This block joins a drone's tail surfaces to its body. x runs aft from the wing's leading edge, z up from the stabiliser's centre plane, y from the centreline.
- Two ø7 tubes from the body enter from the front at y ±16.5, z -0.5, and end at x 748. A servo lead comes out of each.
- Stabiliser halves are bonded to its sides at y ±31. Their tubes pass through at z 0: ø10 at x 769 and ø4 at x 829.
- The fin stands on top at z 14, on ø6 tubes at x 757 (down to z -26) and x 838 (down to z -8).
- Elevator: hinge at x 851.5, nose radius 6.8, turning ±20°.
- One lead goes out to starboard near x 798, the other up into the fin at x 800, y 4. The fin is about 19.5 thick there, and the housing of its servo socket, 10.4 along x and 5.1 across, reaches down to z 7.
- Loads: 30 N up or down on the stabiliser, 10 N sideways on the fin.
- Nothing may reach ahead of x 690. 40 a year.

Six tubes cross here in three directions, with leads between them. Printing in nylon powder gives all the sockets in one piece, with no drilling jig, and 40 a year suits it. The outside is painted.

The block is a hollow shell, 62 mm wide and 46 mm deep, with 1.2 mm walls and R5 edges. Each tube has a collar that leaves 1 to 1.3 mm of wall, and a bore 0.4 mm over size for glue.

The body's tubes enter 46 mm. At 30 N on the stabiliser the moment at the front face is about 2.5 N m, which this length spreads at low pressure. Each tube stops on a nylon shoulder with a ø4.4 hole, which also keeps the lead off the metal edge.

Behind x 812 the underside rises to the stabiliser's thickness, and the rear is hollowed 0.8 mm clear of the elevator's nose. Holes of ø12 in the sides and a slot 14 x 7 along x in the top pass the leads and let powder out. A ø14 hole in the top would reach y 11 but the fin's side stands at y 9.75, so a slit about 8 mm long and 1.2 mm wide would stay open to the rain. The slot ends at y 7.5, wholly under the fin, and clears the socket's housing by 0.9 mm at its sides and 0.4 mm at its corners.

The part in CadQuery (millimetres):

```python
"""Tail block."""

import math
import cadquery as cq

SIDES = (-1, 1)  # port, starboard
BOND = 0.4  # glue line or sliding play round a tube in a printed socket, on the diameter
LEAD_IN = 0.5
POD_WALL = 1.2
RIB = 1.2
ROD_D = 6
TAIL_Z = 105
TAIL_LIP = 7.5
TAIL_NOSE = 6.8
COVE_GAP = 0.8
SHROUD = 4.4
ELEVATOR_X = 851.5
STAB_SPAR = (769, 10)
STAB_ROD = (829, 4)
BLOCK_X, BLOCK_HALF, BLOCK_Z, BLOCK_EDGE, BLOCK_KNEE = 702, 31, (-32, 14), 5, (812, 795)
TAIL_ROD_D, TAIL_ROD_Y, TAIL_ROD_Z, TAIL_ROD_X = 7, 16.5, 104.5, (450, 748)
TAIL_ROD_LIP = 4.4  # a nylon shoulder at the rod's rear end stops it and keeps the servo lead off its edge
RUDDER_X = 859.5
FIN_SPARS = ((838, -8, 240), (757, -26, 70))  # x, from, to
TAIL_LEAD_X = 798
BAY_DEPTH = 6.5
PUSHROD = 60
FIN_PAD = 10.5


def posts(places, diameter, z):
    """Upright bosses, or holes, between two heights."""
    return cq.Workplane("XY", origin=(0, 0, z[0])).pushPoints(places).circle(diameter / 2).extrude(z[1] - z[0])


def spanwise(at, diameter, half):
    """A collar, or bore, along y through the point (x, z)."""
    return cq.Workplane("XZ", origin=(0, half, 0)).pushPoints([at]).circle(diameter / 2).extrude(2 * half)


def lengthwise(places, diameter, x):
    """Bosses, or bores, along x through the points (y, z)."""
    return cq.Workplane("YZ", origin=(x[0], 0, 0)).pushPoints(places).circle(diameter / 2).extrude(x[1] - x[0])


def lead_in(mouth, inward, diameter, size=LEAD_IN):
    """The cone that chamfers the mouth of a bore."""
    return cq.Workplane(obj=cq.Solid.makeCone(
        diameter / 2 + size, diameter / 2 - size, 2 * size, cq.Vector(*mouth), cq.Vector(*inward)))


def block_body(inset=0):
    """The tail block; its rear end runs into the stabiliser."""
    end, lip, half = ELEVATOR_X - SHROUD - 5 * inset, TAIL_LIP, BLOCK_HALF - inset
    return (
        cq.Workplane("XZ", origin=(0, half, 0))
        .polyline([
            (BLOCK_X + inset, BLOCK_Z[0] + inset),
            (BLOCK_KNEE[0] - inset / 2, BLOCK_Z[0] + inset),
            (end, -lip - 2 * inset),
            (end, lip - inset / 2),
            (BLOCK_KNEE[1], BLOCK_Z[1] - inset),
            (BLOCK_X + inset, BLOCK_Z[1] - inset),
        ])
        .close()
        .extrude(2 * half)
        .edges()
        .filter(lambda e: e.Center().x < end - 0.1 and not (abs(e.Center().y) < 1 and e.Center().x > BLOCK_X + 5))
        .fillet(BLOCK_EDGE - inset)
    )


# a servo's shaft lies one pushrod from the hinge, and so much nearer the skin
RUDDER_DROP = FIN_PAD - BAY_DEPTH
RUDDER_LEAD = (RUDDER_X - math.sqrt(PUSHROD ** 2 - RUDDER_DROP ** 2), RUDDER_DROP)

rods = [(side * TAIL_ROD_Y, TAIL_ROD_Z - TAIL_Z) for side in SIDES]

room = (
    block_body(POD_WALL)
    .cut(lengthwise(rods, TAIL_ROD_D + 3, (BLOCK_X, TAIL_ROD_X[1] + 1.2)))
    .cut(
        cq.Workplane("XY", origin=(TAIL_ROD_X[1] - 6, -BLOCK_HALF, -6))
        .box(RIB, 2 * BLOCK_HALF, BLOCK_Z[1] + 6, centered=False)
    )
)
for x, diameter in (STAB_SPAR, STAB_ROD):
    room = room.cut(spanwise((x, 0), diameter + 2.4, BLOCK_HALF))
room = room.cut(posts([(x, 0) for x, _, _ in FIN_SPARS], ROD_D + 2.4, BLOCK_Z))

tail = (
    block_body()
    .cut(room)
    .cut(lengthwise(rods, TAIL_ROD_D + BOND, (BLOCK_X - 1, TAIL_ROD_X[1])))
    .cut(lengthwise(rods, TAIL_ROD_LIP, (BLOCK_X, TAIL_ROD_X[1] + 2)))
)
for y, z in rods:
    tail = tail.cut(lead_in((BLOCK_X, y, z), (1, 0, 0), TAIL_ROD_D + BOND))
for x, diameter in (STAB_SPAR, STAB_ROD):
    tail = tail.cut(spanwise((x, 0), diameter + BOND, BLOCK_HALF + 1))
for x, z, _ in FIN_SPARS:
    tail = tail.cut(posts([(x, 0)], ROD_D + BOND, (z, BLOCK_Z[1] + 1)))
tail = tail.cut(spanwise((TAIL_LEAD_X, 0), 12, BLOCK_HALF + 1))  # servo leads

# passes the housing of the rudder servo's socket, and stays under the fin
tail = tail.cut(
    cq.Workplane("XY", origin=(0, 0, BLOCK_Z[1] - 4)).pushPoints([RUDDER_LEAD]).slot2D(14, 7).extrude(5)
)

# the cove for the elevator's nose, about the hinge
tail = tail.cut(spanwise((ELEVATOR_X, 0), 2 * (TAIL_NOSE + COVE_GAP), BLOCK_HALF + 1))

result = tail
```
